On each face of a mecanum wheel, the steel plate that holds the rollers ends in fifteen sharp-cornered teeth. A guard has to cover them from shoes and fingers.

- Datum: the wheel's axis. The teeth reach a radius of 80.1 mm, and the tread is at 83 mm.
- The hub has a Ø28 mm pilot and six M3 screws on a Ø35 mm circle. They clamp plate, guard and cover disc together.
- The cover disc outside the guard is Ø120 mm. There is room for up to 2 mm between plate and disc.
- The same piece must fit both faces of left- and right-hand wheels, whose teeth lean opposite ways.
- It carries no drive load, only knocks. The robot is near its weight limit.
- Needed: 800 a year, for indoor use.

A flat ring laser-cut from 1.5 mm 5052 sheet is enough, since it only takes knocks, and it is painted. The outside is Ø161: it covers the teeth at 80.1 mm radius and stays 2.5 mm inside the tread. The bore is 28.2 mm on the 28 mm pilot, with six 3.4 mm holes for the M3 screws.

Weight matters, so six Ø32 holes sit on an Ø82 circle. They reach 57 mm from the centre and stay hidden behind the cover disc's 60. They take about 19 g out of 79 g.

The rim is plain. Fifteen notches cut with a 9 mm circle, one midway between each two rollers, would save only about 2 g. The six screw holes also let the ring go on 60° round, which is two and a half notch pitches. Each notch would then lie over a tooth and bare its sharp corner, which is only 3 mm from the middle of the 4.5 mm radius. The plain Ø161 rim covers the teeth in every position and either way up, so one piece serves both hands.

CAD program (build123d, mm):

```python
"""Guard ring."""

import math
from functools import cache
from build123d import *

PLATE_GAP = 53
PLATE_T = 2
WHEEL_PCD = 35
GUARD_RING_D = 161
GUARD_RING_T = 1.5
HUB_PILOT = 28
CLEAR = {2.5: 2.9, 3: 3.4, 4: 4.5, 5: 5.5, 6: 6.6}
X, Y, Z = Vector(1, 0, 0), Vector(0, 1, 0), Vector(0, 0, 1)


def disc(d, u=0, v=0):
    return Face(Wire.make_circle(d / 2, Plane((u, v, 0))))


def outline(*corners):
    """A face through corners (u, v) or (u, v, radius)."""
    points, runs = [Vector(*c[:2]) for c in corners], []
    for k, (c, p) in enumerate(zip(corners, points)):
        a, b = (points[k - 1] - p).normalized(), (points[(k + 1) % len(points)] - p).normalized()
        r, half = c[2] if len(c) > 2 else 0, math.radians(a.get_angle(b)) / 2
        runs.append([p + a * (r / math.tan(half)), p + (a + b).normalized() * (r / math.sin(half) - r), p + b * (r / math.tan(half))] if r else [p])
    edges = []
    for run, following in zip(runs, runs[1:] + runs[:1]):
        if len(run) > 1:
            edges.append(Edge.make_three_point_arc(*run))
        if (following[0] - run[-1]).length > 1e-6:
            edges.append(Edge.make_line(run[-1], following[0]))
    return Face(Wire(edges))


def ring(d, count, start=0):
    return [(d / 2 * math.cos(a), d / 2 * math.sin(a)) for a in (math.radians(start + 360 * k / count) for k in range(count))]


def pad(axis, a, b, *faces, mode=Mode.ADD):
    """Extrudes sketches from a to b along an axis; they are drawn in the two other coordinates, in the order x, y, z."""
    plane = Plane.YZ.offset(a) if axis == X else Plane.XZ.offset(-a) if axis == Y else Plane.XY.offset(a)
    extrude([face.moved(plane.location) for face in faces], b - a, dir=axis, mode=mode)


def pocket(axis, a, b, *faces):
    pad(axis, a, b, *faces, mode=Mode.SUBTRACT)


def turned(*corners, at=Location(), mode=Mode.ADD):
    """Revolves a section of corners (diameter, z), or (diameter, z, chamfer), about the z axis of at."""
    points, section = [Vector(c[0] / 2, c[1]) for c in corners], []
    for k, (c, p) in enumerate(zip(corners, points)):
        section += [p + (q - p).normalized() * c[2] for q in (points[k - 1], points[(k + 1) % len(points)])] if len(c) > 2 else [p]
    face = outline(*[(p.X, p.Y) for p in section]).moved(at * Plane.XZ.location)
    revolve(face, Axis(at), mode=mode)


def sleeve(outside, bore, z0, z1):
    turned((bore, z0), (outside, z0), (outside, z1), (bore, z1))


PLATE_Z = PLATE_GAP / 2 + PLATE_T
DISC_Z = PLATE_Z + GUARD_RING_T
LIGHTENING = 32, 82  # holes behind the discs and their circle


@cache
def make_guard_ring():
    with BuildPart() as p:
        sleeve(GUARD_RING_D, HUB_PILOT + 0.2, PLATE_Z, DISC_Z)
        pocket(Z, PLATE_Z, DISC_Z, *[disc(CLEAR[3], *at) for at in ring(WHEEL_PCD, 6)])
        pocket(Z, PLATE_Z, DISC_Z, *[disc(LIGHTENING[0], *at) for at in ring(LIGHTENING[1], 6, 30)])
    return p.part


result = make_guard_ring()
```
